- Carries a network card's unique hardware address, as print and a small code, for stock-keeping and installers.
- Sits on the flat, solder-masked top of the circuit board. Measured from the board's corner at the bracket end, the free strip runs from the long edge to a metal port shell 9.7 mm in, and from a screw head ending 10.3 mm along to a heat sink at 46.5 mm.
- Must lie flat and stay readable for five years in moving air of up to 65 °C, on a board that runs warmer.
- No load beyond handling; it must not conduct.
- 100,000 a year, each printed differently.

White polyester suits this: it insulates, takes print and keeps its size on a warm board, where paper would yellow and curl. At 0.1 mm thick it lies flat under its own adhesive.

The free strip is 9.7 mm wide and about 36 mm long. A label of 6.5 x 20 mm leaves 3.2 mm to share between the board's edge and the port shell, so a slightly crooked one still touches neither. The length holds twelve characters and a code, with room to spare at both ends.

The corners are rounded to 1 mm because square ones are the first to lift in moving air. A steel-rule die cuts this plain outline from sheet, and the tool is cheap. The address is printed separately, so one blank serves every card.

CAD program (FreeCAD, mm):

```python
"""Label."""

import FreeCAD as App
import Part
from FreeCAD import Vector

LABEL = (6.5, 20, 0.1)
SHEET_R = 1


def make_sheet(width, length, thickness):
    sheet = Part.makeBox(
        width, length, thickness, Vector(-width / 2, -length / 2, 0)
    )
    upright = [
        e
        for e in sheet.Edges
        if abs(e.Vertexes[0].Z - e.Vertexes[1].Z) > thickness / 2
    ]
    return sheet.makeFillet(SHEET_R, upright)


result = make_sheet(*LABEL)
Part.show(result)
```
